On a spray gun, a knob with a 6 mm shank sets the width of the pattern. An O-ring (6 x 1 mm) seals the shank in its valve body and gives it enough drag to keep its setting. This part shuts the O-ring in.

From the valve's datum, outward positive, in mm: the O-ring lies on a floor at -2 in a 7.5 mm bore, and needs 1.7 mm of axial room, no less, so that it isn't crushed. The bore opens from -0.1 in a cone to 8.25 mm at 0.9. An M9x0.75 thread runs from 2.1 to the valve body's outer face at 8; that face is 13.4 mm across. The knob's underside is 13.8 mm wide and comes down to 11.55 when fully in. Air behind the ring reaches 7 bar. The part is in plain sight beside blue anodised knobs, and a spanner must reach it. 8,000 a year.

The O-ring's room must not depend on how hard someone tightens this piece. So it has a flange that lands on the valve body's face at 8, and a 7.4 mm nose that then ends at -0.3, exactly 1.7 mm above the floor.

The air pushes on the ring with 0.7 x 16 mm² = 11 N, so the M9x0.75 thread, full from 3.5 to 6.8, has ample strength. An 8 mm relief under the flange lets it screw home.

The flange is an 11 mm hexagon, 3.3 mm thick, bevelled at its outer edge. It ends at 11.3, 0.25 mm under the knob when that is fully in.

The bore is 6.1 mm, so the 6 mm shank turns freely in it and the drag comes from the O-ring.

Aluminium 6061 hexagon bar needs only sawing and turning, and takes the same blue anodising as the knobs.

The part in CadQuery (millimetres):

```python
"""Fan gland."""

from math import cos, radians
import cadquery as cq

GLAND_WIDTH = 1.7  # axial room for the shank's 1 mm O-ring
FAN_SEAL = -2
FAN_BACK = 8
FAN_GLAND = [(7.4, FAN_SEAL + GLAND_WIDTH), (7.4, 3), (8, 3), (9, 3.5), (9, 6.8), (8, 6.8), (8, FAN_BACK), (12.4, FAN_BACK), (12.4, 11), (11.4, 11.3)]
FAN_HEX = 11
SHANK_BORE = 6.1


def turned(outline):
    """Revolves an outline of (diameter, z) about z, closed on the axis."""
    corners = [(d / 2, z) for d, z in outline]
    corners += [(0, outline[-1][1]), (0, outline[0][1])]
    return cq.Workplane("XZ").polyline(corners).close().revolve(360, (0, 0), (0, 1))


def hexagon(across_flats):
    return cq.Workplane("XY").polygon(6, across_flats / cos(radians(30))).extrude(50, both=True)


gland = (
    turned(FAN_GLAND)
    .intersect(hexagon(FAN_HEX))
    .faces(">Z")
    .workplane(origin=(0, 0, 0))
    .hole(SHANK_BORE)
)

result = gland
```
